- Purpose: close the upper end of a three-pole fuse switch, let heat and arc gas out upward, and keep the arc plates from sliding out.
- Datum: the base's upper end y = 0 (up positive), centreline x = 0, z forward from the busbars.
- Base: open end 249.4 mm wide, z 14 to 92, with side walls 2.7 mm thick and barriers at x ±40.5.
- Catches available: windows 5 mm wide in both side walls, centred on z = 20 and 82, with their upper edges at y = -11.
- Arc plates: six a pole at x = -81, 0 and 81, between z = 76.7 and 90.2, upper edges at y = -25. They are free to move up.
- Front: a hinged carrier shuts at z = 92 and reaches y = 30.
- Rear: a guard 35 mm high closes the space behind z = 14. Within 14 mm of each side it rises to 40 mm. It is hollow and open toward the cover, these corners included, with a top wall 2.3 mm thick.
- Heat: up to 78 W a pole.
- No finger or 2.5 mm tool may enter from above.
- Fitted from above without screws; 20,000 a year.

I mould a hood in PA6-GF30 V0 with 2.5 mm walls, open below and behind. It is 35 mm high to match the rear guard and steps down to 30 mm at the front, where the carrier shuts. The front wall stays 0.3 mm behind the carrier's plane.

Each pole has 31 slots, about 1,200 mm² in all. None is wider than 2.2 mm, so a 2.5 mm tool stays out of them, and all lie along the mould's pull.

A plain roof would let such a tool in at the rear, in four places. Two grooves 4 mm wide part it at the barriers, with their floor at 30 mm, while the rear guard's top wall begins at 35 - 2.3 = 32.7 mm. Each groove would so end in an opening 2.7 mm high into the guard, 0.2 mm too much. At each side the guard's raised corner is hollow up to 40 - 2.3 = 37.7 mm, which would leave another 2.7 mm above the 35 mm roof. So each groove has a web 2 mm thick across its rear end, up to 35 mm, and the roof's rear edge has one as thick across the last 14 mm at each side, up to 40 mm. The slit left between webs and guard is under 1 mm wide.

A fin over each pole reaches down to 0.4 mm above the arc plates. The plates therefore need no fastening of their own.

Four snap legs enter the side windows. Each is 1.4 mm thick at the root and bends 0.6 mm over 11.25 mm, a strain of 1.5 x 1.4 x 0.6 / 11.25² = 1.0%, which this material takes for a snap. Slides form their barbs and the open rear.

CAD program (CadQuery, mm):

```python
"""Top cover."""

from math import radians, tan
import cadquery as cq

HALF = 124.7
WALL, DRAFT, PLAY = 2.5, 0.5, 0.3
ROOT = 1
PITCH = 81
POLES, BARRIERS, SIDES = (-PITCH, 0, PITCH), (-PITCH / 2, PITCH / 2), (-1, 1)
PLATE_END = 241
PLATES_Z = [76.7 + 2.5 * k for k in range(6)]
BASE_Y = (7, 266)
FLOOR_Z = 14
RIM_Z = 92
SIDE_T = 2.7
COVER_LATCHES, TOP_CATCH, SNAP_PLAY = (82, 20), 255, 0.25
STEP_H = 30
HOOD_H = 35
CORNER_H = 40  # the rear guard's raised corners
STEP_Z = 74
VENT_ROWS = (17.5, 23, 28.5)


def pad(x0, x1, y0, y1, z0, z1):
    """A rectangular rib or pocket."""
    dx, dy, height = x1 - x0, y1 - y0, abs(z1 - z0)
    inset = height * tan(radians(DRAFT))
    # the wedge narrows along its local Y, which points from z0 to z1
    plane = cq.Plane(
        origin=((x0 + x1) / 2, (y0 + y1) / 2, z0),
        xDir=(1, 0, 0),
        normal=(0, -1 if z1 > z0 else 1, 0),
    )
    return cq.Workplane(plane).wedge(
        dx, height, dy, inset, inset, dx - inset, dy - inset, centered=(True, False, True)
    )


def rail(corners, width):
    """A section on a plane, extruded to both sides."""
    return cq.Workplane("XZ").polyline(corners).close().extrude(width / 2, both=True)


def inside_corners(body):
    """The edges at which two faces meet in a sharp inside corner."""
    solid = body.solids().val()

    def is_inside_corner(edge):
        if edge.Length() <= 3:
            return False
        middle = edge.positionAt(0.5)
        faces = edge.ancestors(solid, "Face").Faces()
        a, b = faces[0].normalAt(middle), faces[-1].normalAt(middle)
        return a.cross(b).Length > 0.5 and solid.isInside(middle + (a - b) * 0.05)

    return body.edges().filter(is_inside_corner)


def wall_x(z):
    """The inner face of the base's side wall."""
    return HALF - SIDE_T + (z - FLOOR_Z - WALL) * tan(radians(DRAFT))


def barb(x, reach, catch, way, width):
    """A snap's tooth on the face at x, with its ramp toward way."""
    return rail(
        [(x - 1, catch), (reach, catch), (reach, catch + way * 0.6), (x, catch + way * 3), (x - 1, catch + way * 3)],
        width,
    )


def vents(z):
    """Three fields of slots for air."""
    return (
        cq.Workplane(origin=(0, -42.5, z))
        .rarray(PITCH, 4, 3, 13)
        .rect(28, 1.8)
        .pushPoints([(x + s * row, y) for x in POLES for row in VENT_ROWS for s in SIDES for y in (-17.5, 0, 17.5)])
        .rect(2.2, 14.5)
        .extrude(-WALL)
    )


def hoods(w):
    """The top cover's outside, set in by w; Z is up from the base's end and -Y is forward."""
    rear = -FLOOR_Z + 2 * w
    body = pad(w - HALF, HALF - w, w + PLAY - RIM_Z, rear, 0, STEP_H - w)
    for x0, x1 in ((-HALF, BARRIERS[0] - 2), (BARRIERS[0] + 2, BARRIERS[1] - 2), (BARRIERS[1] + 2, HALF)):
        body = body.union(pad(x0 + w, x1 - w, w - STEP_Z, rear, 0, HOOD_H - w))
    if not w:
        body = (
            body.edges("|X")
            .filter(lambda e: e.Center().y < -60 and e.Center().z > STEP_H - 1)
            .filter(lambda e: e.Center().y < -STEP_Z - 9 or e.Center().z > HOOD_H - 1)
            .fillet(2)
        )
    return body


cover = hoods(0).cut(hoods(WALL))
cover = inside_corners(cover).fillet(ROOT)
for x in BARRIERS:
    cover = cover.union(pad(x - 1.1, x + 1.1, 1 - RIM_Z, -FLOOR_Z - 1, STEP_H - 1, 0))
for x in POLES:  # fins that keep the arc plates in their chutes
    cover = cover.union(
        pad(x - 1.4, x + 1.4, 1 - RIM_Z, -PLATES_Z[0] + 0.5, STEP_H - 1, PLATE_END + 0.4 - BASE_Y[1])
    )
cover = inside_corners(cover).fillet(ROOT)
cover = cover.cut(vents(HOOD_H))

# webs that keep tools out of the hollow rear guard: across the grooves' ends, and before its raised corners
for x in BARRIERS:
    cover = cover.union(pad(x - 3, x + 3, -FLOOR_Z - 2.5, -FLOOR_Z - 0.5, STEP_H - 1, HOOD_H))
for x in (7.5 - HALF, HALF - 7.5):
    cover = cover.union(pad(x - 7, x + 7, -FLOOR_Z - 2.5, -FLOOR_Z - 0.5, HOOD_H - 1, CORNER_H))

frame = ((-29, 0), (-29, 9), (29, 9), (29, 0), (28, 0), (28, 8), (-28, 8), (-28, 0))
chevron = ((-18, 0), (-6, 6), (6, 6), (18, 0), (15.8, 0), (5.8, 5), (-5.8, 5), (-15.8, 0))
grooves = cq.Workplane(origin=(0, 0, STEP_H))
for x in POLES:
    for outline in (frame, chevron):
        grooves = grooves.polyline([(x + u, -STEP_Z - v) for u, v in outline]).close()
grooves = grooves.pushPoints([(x, -STEP_Z - 7) for x in BARRIERS]).rect(2.5, 10).extrude(1, both=True)
cover = cover.cut(grooves)

cover = cover.cut(
    cq.Workplane(origin=(0, 0, HOOD_H))
    .pushPoints([(s * x, -22) for x in (46.5, 116) for s in SIDES])
    .rect(2, 6)
    .extrude(-1)
)

# the fields' outlines run over the step
lines = [(x + s * row, 0) for x in POLES for row in VENT_ROWS[::2] for s in SIDES]
for y0, y1, bottom in ((-1, 7, HOOD_H - 1), (-1, 0.8, STEP_H - 0.8)):
    cover = cover.cut(
        cq.Workplane(origin=(0, -STEP_Z + (y0 + y1) / 2, HOOD_H))
        .pushPoints(lines)
        .rect(1, y1 - y0)
        .extrude(bottom - HOOD_H)
    )

catch = TOP_CATCH - BASE_Y[1] - SNAP_PLAY
for z, roof in zip(COVER_LATCHES, (STEP_H, HOOD_H)):  # snap legs
    x = wall_x(z) - 0.1
    leg = (
        pad(x - 1.7, x + 1, -2.4, 2.4, roof - 1, 0)
        .union(rail([(x - 1.4, 0), (x, 0), (x, catch - 3), (x - 1.2, catch - 3)], 4.2))
        .union(barb(x, x + 0.7, catch, -1, 4.2))
    )
    for angle in (0, 180):
        cover = cover.union(leg.rotate((0, 0, 0), (0, 0, 1), angle).translate((0, -z, 0)))

result = cover
```
